The last gear of a car's steering servo, with the shaft that carries the horn. Heights from the lower bearing's top face, mm.
- Bearings: bore 5 from -3 to 0; bore 6 from 10.8 to 14.3. Both must lift off by hand.
- A 6 mm O-ring seals at 14.4 to 15.4; the cover ends at 16.
- Horn: 25-tooth spline, 5.9 over, 5.25 root, 90° grooves, ending at 20.3; M3 x 6 screw, 4.5 engaged.
- Driving pinion: 11 teeth, module 0.5, 25°, shift +0.4, 11 away, from 2.95 to 7.8. Ratio 3:1.
- Above 7.8 a wheel of radius 7.46 turns on the pinion's axis, and from 0.25 to 1.15 one of radius 7.92. Room radius 8.6.
- A 2 x 5 stop pin at radius 5.9 hangs down to 0.5. It swings 90° each way from the side opposite the pinion, to two ledges that rise to 2.7.
- A sensor magnet's 2.95 x 3 stem enters the lower end, at -3.2.
- 2.94 N m; up to 392 N from the link.
- 1,500 a year.

The full 2.94 N m passes from teeth to spline, so gear and shaft are one piece with no joint to slip. It is turned from stainless 420 bar, hobbed, its spline form-milled, then hardened and its journals ground.

The 3:1 ratio gives 33 teeth, 16.95 mm over the tips. The face is 4.6 mm, from 3.0 to 7.6, which fills the pinion's length. The tooth force is 2.94 / 0.00825 = 356 N.

Above the wheel the shaft is 6.7 mm, just clear of the neighbouring wheel. That collar and a 5.8 mm one below locate the shaft between the bearings. The journals are 0.005 mm under the bearing bores, so the parts come apart by hand.

The M3 thread is 7.5 mm deep. Round it, the spline's root sees about 116 MPa in torsion. The stop pin is bonded in a blind hole in the wheel's underside, leaving 0.5 mm to the tooth roots. The magnet's stem has a 3 mm hole, 3.3 mm deep.

The part in CadQuery (millimetres):

```python
"""Output gear. About its own axis, with the lower bearing's top face at z = 24 (DECK)."""

import cadquery as cq
from math import acos, cos, degrees, pi, radians, sin, tan

HEIGHT = 44.3
TAP_ROOM = 0.8
DECK = 24
PIN_D = 2
PIN_DRILL = 1.9
REAMER_ROOM = 0.55
LOWER_BEARING, UPPER_BEARING = (5, 11, 3), (6, 13, 3.5)  # open bearings 618/5 and 618/6 to ISO 15, static ratings 280 and 440 N
STOP_R = 5.9
STOP_PIN = 5
STOP_PIN_Z = 24.5
HUMP_TOP = 40
UPPER_SEAT = 38.3
MODULE, TEETH, PRESSURE, SHIFT, ADDENDUM = 0.5, 33, 25, -0.4, 0.85
SPLINE_TEETH, SPLINE_D, SPLINE_ROOT, SPLINE_ANGLE = 25, 5.9, 5.25, 90  # 25T servo spline
BACKLASH = 0.015
END_FLOAT = 0.05
SHAFT_END, OUTPUT_Z, OUTPUT_FACE = 20.8, 27, 4.6
LOWER_COLLAR, UPPER_COLLAR = 5.8, 6.7
LOWER_JOURNAL, UPPER_JOURNAL = LOWER_BEARING[0] - 0.005, UPPER_BEARING[0] - 0.005  # g5, so that cover and gear lift off by hand
SPLINE_Z, SPLINE_RUNOUT, SPLINE_CHAMFER, SHAFT_CHAMFER = HUMP_TOP + 0.1, 0.5, 0.4, 0.25
HORN_THREAD = 7.5  # M3
HOLDER_STEM = 3
HOLDER_STEM_LONG = 3
GLUE_GAP = 0.05


def polar(r, angle):
    return r * cos(radians(angle)), r * sin(radians(angle))


def half_tooth(r):
    """Half the angle of an involute tooth at radius r, in degrees."""
    pitch_r, pressure = MODULE * TEETH / 2, radians(PRESSURE)
    at_r = acos(min(pitch_r * cos(pressure) / r, 1))
    thick = MODULE * (pi / 2 + 2 * SHIFT * tan(pressure)) - BACKLASH
    return degrees(thick / (2 * pitch_r) + tan(pressure) - pressure - tan(at_r) + at_r)


def teeth():
    """The outline of the spur gear, with a tooth on +x. Inside the base circle the flanks are radial."""
    outer = MODULE * (TEETH + 2 * SHIFT + 2 * ADDENDUM) / 2
    inner = MODULE * (TEETH + 2 * SHIFT - 2.5) / 2
    pitch = 360 / TEETH
    foot = MODULE * TEETH / 2 * cos(radians(PRESSURE))
    radii = (foot, 0.55 * foot + 0.45 * outer, outer)
    halves = [half_tooth(r) for r in radii]
    outline = cq.Workplane("XY").moveTo(*polar(inner, -halves[0]))
    for k in range(TEETH):
        middle = k * pitch
        rise = [polar(r, middle - h) for r, h in zip(radii, halves)]
        fall = [polar(r, middle + h) for r, h in zip(radii, halves)]
        outline = (
            outline.lineTo(*rise[0])
            .threePointArc(rise[1], rise[2])
            .threePointArc(polar(outer, middle), fall[2])
            .threePointArc(fall[1], fall[0])
            .lineTo(*polar(inner, middle + halves[0]))
            .threePointArc(polar(inner, middle + pitch / 2), polar(inner, middle + pitch - halves[0]))
        )
    return outline.close()


def turned(*points):
    """A solid turned about z, from (radius, z) corners."""
    return cq.Workplane("XZ").polyline(points).close().revolve(360, (0, 0, 0), (0, 1, 0))


def tapped(d, pitch, deep):
    """A blind tapped hole down from z = 0, with the tap drill's room and point under it."""
    core = (d - pitch) / 2
    return turned((0, 0), (d / 2, 0), (d / 2, -deep), (core, -deep), (core, -deep - TAP_ROOM), (0, -deep - TAP_ROOM - core * tan(radians(20))))


UPPER_BEARING_Z = UPPER_SEAT - UPPER_BEARING[2]
OUTPUT_STEPS = [(LOWER_JOURNAL, DECK), (LOWER_COLLAR, OUTPUT_Z), (UPPER_COLLAR, UPPER_BEARING_Z - 2 * END_FLOAT), (UPPER_JOURNAL, SPLINE_Z), (SPLINE_D, HEIGHT)]

# Journals, collars and wheel
steps = [(0, SHAFT_END)]
for (d, top), bottom in zip(OUTPUT_STEPS, [SHAFT_END] + [top for d, top in OUTPUT_STEPS]):
    steps += [(d / 2, bottom), (d / 2, top)]
steps.append((0, HEIGHT))
gear = turned(*steps)
gear = gear.faces("<Z").edges().chamfer(SHAFT_CHAMFER)
gear = gear.faces(">Z").edges().chamfer(SPLINE_CHAMFER)
gear = gear.union(teeth().extrude(OUTPUT_FACE).translate((0, 0, OUTPUT_Z)))

# Spline; the cutters' run-outs are drawn as cones
half = tan(radians(SPLINE_ANGLE / 2)) / 2
vee = cq.Workplane("XY", origin=(0, 0, SPLINE_Z + SPLINE_RUNOUT))
groove = (
    vee.polyline([(0, 0), (0.5, -half), (0.5, half)])
    .close()
    .extrude(HEIGHT - SPLINE_Z)
    .union(
        cq.Workplane("XY", origin=(0, 0, SPLINE_Z + SPLINE_RUNOUT))
        .polyline([(0, 0), (0.5, -half), (0.5, 0)])
        .close()
        .revolve(180, (0, 0, 0), (1, 0, 0))
    )
)
grooves = (
    cq.Workplane("XY")
    .polarArray(SPLINE_ROOT / 2, 180 / SPLINE_TEETH, 360, SPLINE_TEETH)
    .eachpoint(lambda loc: groove.val().moved(loc))
)
gear = gear.cut(grooves)

# Horn screw
gear = gear.cut(tapped(3, 0.5, HORN_THREAD).translate((0, 0, HEIGHT)))
gear = gear.cut(
    turned((0, 0), (1.5 + SHAFT_CHAMFER, 0), (1.5, -SHAFT_CHAMFER), (0, -SHAFT_CHAMFER)).translate((0, 0, HEIGHT))
)

# Magnet holder's stem
gear = gear.cut(
    cq.Workplane("XY", origin=(0, 0, SHAFT_END)).circle(HOLDER_STEM / 2).extrude(HOLDER_STEM_LONG + 0.3)
)

# Stop pin
pin_r, drill_r = (PIN_D + GLUE_GAP) / 2, PIN_DRILL / 2
pin_hole = turned(
    (0, 0),
    (pin_r, 0),
    (pin_r, STOP_PIN),
    (drill_r, STOP_PIN),
    (drill_r, STOP_PIN + REAMER_ROOM),
    (0, STOP_PIN + REAMER_ROOM + drill_r * tan(radians(31))),
)
gear = gear.cut(pin_hole.translate((STOP_R, 0, STOP_PIN_Z)))

result = gear
```
